The part is the left rear quarter of a small robot's white outer shell, beside the opening for its battery drawer. Measure from the ground midway between the drive wheels, x right, y forward, z up.

- Drawer: its face is flush with the shell, 112.8 mm wide about x = 0, its top at z = 144.4 with 3 mm corners. It slides out to the rear.
- Floor plate: top at z = 39, M4 screws from below at (−83, −97) and (−93, −60).
- Right quarter: meets at x = 0, with 5 mm pegs, 5 long, at (y, z) = (−72, 151) and (−92, 151).
- Front quarter: meets at y = 0, with the same pegs at (x, z) = (−140, 141), (−104, 112) and (−97, 151).
- Wheel: 124 mm across, axis at z = 62, inner face at x = −114.
- Wheel's coupler: a turning hexagon, 12 mm across flats, on the same axis from x = −108 to −138. The shell is lowered over it from above.
- Collar: rests at z = 161, M3 screws from below at (−88, −38) and (−46, −66).

Indoor use; 100 sets a year.

The drawer's opening decides this quarter. It cuts away a large part of the rear wall, so the edge needs a frame: a 3 mm jamb runs inward from the skin to y = −100, and solid material closes the top. The opening's edge is 57 mm from the centre plane and its top at z = 145, which leaves 0.6 mm beside and above the drawer's face.

It is printed upright in white PETG with a 3 mm wall; no mould pays at this number.

Both neighbours bring the pegs, so this piece has only sockets, five of them, 5.6 mm wide and 5.5 deep. The 0.6 mm of play lets printed quarters go together by hand, and the screws then hold them. Lands round the sockets make the contact, since the walls stop 0.2 mm short of the seams.

Two feet with M4 nuts in side slots take the floor screws. A 6 mm flange takes the collar. The wheel arch, of 67.5 mm radius, clears the tyre by 8.5 mm above.

The part in CadQuery (millimetres):

```python
"""Shell rear left."""

import math
import cadquery as cq

M3_HOLE = 3.4
M4_HOLE = 4.5
NUTS = {3: (5.5, 2.4), 4: (7, 3.2)}  # ISO 4032: across flats, high
NUT_PLAY = 0.2
PRINT_PLAY = 0.3
SLOT_PLAY = 0.4
SLOT_FLARE = 8
PLATE_Z, PLATE_T = 34, 5  # the sheet is gauged to 5 +-0.3, since it lies between the axle and the casters
FLOOR = PLATE_Z + PLATE_T
SHELL_SCREWS = [(83, 97), (93, 60)]
RIM_Z, SEAT_Z, CEILING = 33, 161, 155
CREASE = (158, 123, 92, 96, 2.5)
BODY = [(RIM_Z, 131, 121, 121, 5), (47, 162, 139, 139, 4.3), (86, 159, 135, 135, 3.5), (118, 166, 136, 136, 3.1), (135, 171, 129, 129, 3.2), (152, 146, 116, 115, 3.8), CREASE]
NECK = [CREASE, (167, 111, 67, 84, 2.1), (197, 104, 53, 71, 2.1), (231, 108, 59, 72, 2.1)]
WALL = 3
FAR = 200  # longer than any cut needs to be
ARCH_X, ARCH_Z, ARCH_R, COUPLER_SLOT = 111, 65, 67.5, 28
HATCH_W = 114
HATCH_Z = 145
HATCH_R = 3
HATCH_FRAME_Y = -100
NECK_BORE, OPENING, OPENING_Y = (107, 80), (86, 56), -6  # ovals over and in the shell's flange
FOOT_W, FOOT_H, NUT_FLOOR = 14, 10, 3
LUG_W, LUG_L, PEG_HOLE, PEG_L, LAND_D = 12, 7, 5.6, 5, 8
SEAM = 0.2  # the quarters meet on the lands round their pegs, and each wall stops so far short of the seam
CENTRE_LUGS = [(-72, 151), (-92, 151)]  # y, z on the centre seam
SIDE_LUGS = [(140, 141), (104, 112), (97, 151)]  # x, z on the side seam
COLLAR_Z, COLLAR_H, SADDLE_R = 164.5, 51, 430
COLLAR_SCREWS = [(88, -38), (46, -66)]
AXLE_Z = 62
MOTOR_X = 101


def row_at(rows, u):
    """The row at u (0 to 1) on the Bezier curve of the control rows."""
    last = len(rows) - 1
    return [sum(math.comb(last, i) * u ** i * (1 - u) ** (last - i) * row[k] for i, row in enumerate(rows)) for k in range(5)]


def row_inside(rows, u, depth):
    """The row at u, moved square to the skin by depth."""
    here, ahead = row_at(rows, u), row_at(rows, u + 0.001)
    leans = [math.atan2(here[k] - ahead[k], ahead[0] - here[0]) for k in (1, 2, 3)]
    drop = depth * math.sin(sum(leans) / 3)
    return [here[0] - drop, *(r - (depth - drop * math.sin(lean)) / math.cos(lean) for r, lean in zip(here[1:4], leans)), here[4]]


def section(z, width, front, rear, fullness):
    """Half of a level outline of the skin, from the front round the right side."""
    step, count = math.pi / 16, 16
    points = []
    for k in range(count + 1):
        across, along = math.sin(k * step), math.cos(k * step)
        reach = (abs(across) ** fullness + abs(along) ** fullness) ** (-1 / fullness)
        points.append(cq.Vector(width * across * reach, (front - rear) / 2 + (front + rear) / 2 * along * reach, z))
    ways = [cq.Vector(width * step, 0, 0), cq.Vector(-width * step, 0, 0)]
    curve = cq.Edge.makeSpline(points, tangents=ways, parameters=list(range(count + 1)), scale=False)
    return cq.Wire.assembleEdges([curve, cq.Edge.makeLine(points[-1], points[0])])


def skin(neck=False, depth=0):
    """The body or the neck as a solid; with depth, the room that far inside it, which runs past the open end."""
    rows, count = (NECK, 8) if neck else (BODY, 12)
    first, last = (-0.12, 1) if depth else (0, 1)
    sections = [section(*row_inside(rows, first + (last - first) * k / count, depth)) for k in range(count + 1)]
    return cq.Workplane(obj=cq.Solid.makeLoft(sections))


def body_room():
    """The room inside the body's wall; at the rim, the wall's inner edge is cut square."""
    _, *reaches, fullness = BODY[0]
    outline = section(RIM_Z + 2 * WALL, *(reach - WALL for reach in reaches), fullness)
    rim = cq.Solid.extrudeLinear(outline, [], cq.Vector(0, 0, -3 * WALL))
    return skin(depth=WALL).union(cq.Workplane(obj=rim))


def above_saddle(z):
    """All that lies over a rim of the collar, which is at z in front and behind and rises toward the sides."""
    return cq.Workplane("XZ", origin=(0, 0, z + SADDLE_R)).circle(SADDLE_R).extrude(FAR, both=True)


def arch(radius, top, x):
    """A round-headed opening that runs from x out through the right side."""
    return (
        cq.Workplane("YZ", origin=(x, 0, top))
        .moveTo(-radius, 0)
        .threePointArc((0, radius), (radius, 0))
        .lineTo(radius, -FAR)
        .lineTo(-radius, -FAR)
        .close()
        .extrude(FAR - x)
    )


def doorway(width, top, radius, y):
    """An opening with round upper corners that runs from y out through the rear."""
    return (
        cq.Workplane("XZ", origin=(0, y, top - FAR / 2))
        .rect(width, FAR)
        .extrude(FAR)
        .edges("|Y")
        .fillet(radius)
    )


def nut_slot(size, length):
    """A slot into which a nut slides from +x to be glued, with its floor at z = 0; it widens toward its mouth."""
    flats, height = NUTS[size][0] + NUT_PLAY, NUTS[size][1] + SLOT_PLAY
    throat = flats / 2
    mouth = throat + (length - throat) * math.tan(math.radians(SLOT_FLARE))
    corner = throat / math.cos(math.pi / 6)
    return (
        cq.Workplane("XY")
        .polyline([
            (-corner, 0), (-corner / 2, -throat), (throat, -throat), (length, -mouth),
            (length, mouth), (throat, throat), (-corner / 2, throat),
        ])
        .close()
        .extrude(height)
    )


def foot(x, y, width, length):
    """A foot with round corners that stands on the floor plate."""
    return cq.Workplane("XY", origin=(x, y, FLOOR)).rect(width, length).extrude(FOOT_H).edges("|Z").fillet(2)


def shell_room():
    """The hollow of the right half of the shell, less the feet, lugs and frames that stand in it."""
    (end_x, end_y), (side_x, side_y) = SHELL_SCREWS
    return (
        body_room()
        .cut(cq.Workplane("XY", origin=(0, 0, CEILING)).rect(3 * FAR, 3 * FAR).extrude(FAR))
        .cut(arch(ARCH_R + WALL, ARCH_Z, ARCH_X - WALL))  # wheel house
        .cut(  # frame of the hatch
            cq.Workplane("XY", origin=(0, HATCH_FRAME_Y - FAR / 2, FLOOR))
            .rect(HATCH_W + 2 * WALL, FAR)
            .extrude(FAR)
        )
        # feet
        .cut(foot(end_x, -(end_y + FOOT_W), FOOT_W, 3 * FOOT_W))
        .cut(foot(side_x + FOOT_W / 2, -side_y, 2 * FOOT_W, FOOT_W))
        # lugs of the seams
        .cut(cq.Workplane("YZ").pushPoints(CENTRE_LUGS).rect(LUG_W, LUG_W).extrude(LUG_L, both=True))
        .cut(cq.Workplane("XZ").pushPoints(SIDE_LUGS).circle(LUG_W / 2).extrude(LUG_L, both=True))
    )


def foot_nuts():
    """The rear feet, and the way that each nut's slot opens."""
    (end_x, end_y), (side_x, side_y) = SHELL_SCREWS
    return [(end_x, -end_y, 90), (side_x, -side_y, 180)]


def shell_half():
    """The right half of the white shell, with the details of its rear."""
    half = (
        skin()
        .union(skin(neck=True))
        .cut(above_saddle(COLLAR_Z - PRINT_PLAY))
        .cut(shell_room())
        # the neck's inside stands upright on the flange
        .cut(cq.Workplane("XY", origin=(0, OPENING_Y, SEAT_Z)).ellipse(*NECK_BORE).extrude(COLLAR_H))
        .cut(arch(ARCH_R, ARCH_Z, ARCH_X))
        .cut(arch(COUPLER_SLOT / 2, AXLE_Z, MOTOR_X))
        .cut(doorway(HATCH_W, HATCH_Z, HATCH_R, HATCH_FRAME_Y + WALL))
        # the flange's opening, and holes for the collar
        .cut(cq.Workplane("XY", origin=(0, OPENING_Y, CEILING)).ellipse(*OPENING).extrude(SEAT_Z - CEILING))
        .cut(
            cq.Workplane("XY", origin=(0, 0, CEILING))
            .pushPoints(COLLAR_SCREWS)
            .circle(M3_HOLE / 2)
            .extrude(SEAT_Z - CEILING)
        )
    )
    for x, y, angle in foot_nuts():
        half = half.cut(cq.Workplane("XY", origin=(x, y, FLOOR)).circle(M4_HOLE / 2).extrude(FOOT_H))
        slot = nut_slot(4, FOOT_W / 2).rotate((0, 0, 0), (0, 0, 1), angle)
        half = half.cut(slot.translate((x, y, FLOOR + NUT_FLOOR)))
    return half


quarter = shell_half().intersect(
    cq.Workplane("XY").box(FAR, FAR, 2 * FAR, centered=False).translate((SEAM, -SEAM - FAR, 0))
)
for seam, lugs in (("YZ", CENTRE_LUGS), ("XZ", SIDE_LUGS)):
    quarter = (
        quarter
        .union(cq.Workplane(seam).pushPoints(lugs).circle(LAND_D / 2).extrude(2 * SEAM))  # lands
        .cut(cq.Workplane(seam).pushPoints(lugs).circle(PEG_HOLE / 2).extrude(PEG_L + 0.5))
    )

result = quarter.mirror("YZ")
```
